In a floor-standing chiller a fan draws room air through a finned condenser coil. This part shuts the coil's upper and lower fin edges, where warm air from inside the cabinet would otherwise be drawn back in.

- Each machine has one below the fins and two stacked above them, all alike: 9,000 a year.
- Width: the coil's end plates stand 300 mm apart.
- Depths are measured rearward from the back of the base's front wall. The fins lie from 3 to 68 mm, and a sheet shroud covers their edges from 58 mm on.
- Above the fins, a steel deck leaves 11.8 mm. It begins at 4.5 mm.
- The dust filter's upper shelf ends 2.5 mm in front of the datum, 10.4 to 11.8 mm above the fins. The upper piece of the stack must meet it.
- The fin edges are 0.15 mm aluminium and must not be bent.
- Air is dusty and up to about 50 °C; the pressure across the seal is about 110 Pa.

The seal has to close a gap with thin fins on one side and sheet steel on the other, so it must give way before the fins do. Soft foam does that, and a flat pad die-cut from sheet suits 9,000 a year.

The pad is 300 mm long, the full distance between the end plates, and 59 mm wide. The shroud begins 58 mm behind the base's front wall, so the foam is pressed 1 mm against the shroud's edge. A pad 56 mm wide would end 2 mm short of it, and leave a slit 2 mm wide and 300 mm long both above and below the fins, where warm air would still be drawn in.

It is 8 mm thick. Two make 16 mm in the 11.8 mm under the deck, a squeeze of 4.2 / 16 = 26%, which keeps them pressed against deck and fins. A single pad there would leave 3.8 mm open. Below the coil one pad is enough, as its front edge meets the base's wall. Nothing holds it up from below, so it is glued to the fins.

Using one shape three times also lets the top pad sit 2.5 mm further forward, where it meets the filter's shelf. The corners have a 3 mm radius.

CAD program (build123d, mm):

```python
"""Coil baffle. It shuts the fins' edges, so that the fan draws no warm air back out of the cabinet.

The origin is the middle of the face toward the fins, half the pad's width behind its front edge.
x runs along the pad, and z away from the fins.
"""

from build123d import *

X = Vector(1, 0, 0)
Y = Vector(0, 1, 0)
Z = Vector(0, 0, 1)
COIL_X = 150
BAFFLE_W = 59  # 1 more than the room between the base's front wall and the shroud
BAFFLE_T = 8


def across(axis, where):
    """The sketch plane square to X (y, z), Y (x, z) or Z (x, y)."""
    return Plane.YZ.offset(where) if axis == X else Plane.XZ.offset(-where) if axis == Y else Plane.XY.offset(where)


def rounded(plane, w, h, r=0, spots=((0, 0),)):
    with BuildSketch(plane) as sketch:
        with Locations(*spots):
            RectangleRounded(w, h, r) if r else Rectangle(w, h)
    return sketch.sketch


def pads(w, h, lo, hi, r=0, spots=((0, 0),), axis=Z, mode=Mode.ADD):
    """Rectangular pads or windows."""
    extrude(rounded(across(axis, min(lo, hi)), w, h, r, spots), abs(hi - lo), dir=axis, mode=mode)


with BuildPart() as part:
    pads(2 * COIL_X, BAFFLE_W, 0, BAFFLE_T, 3)

result = part.part
```
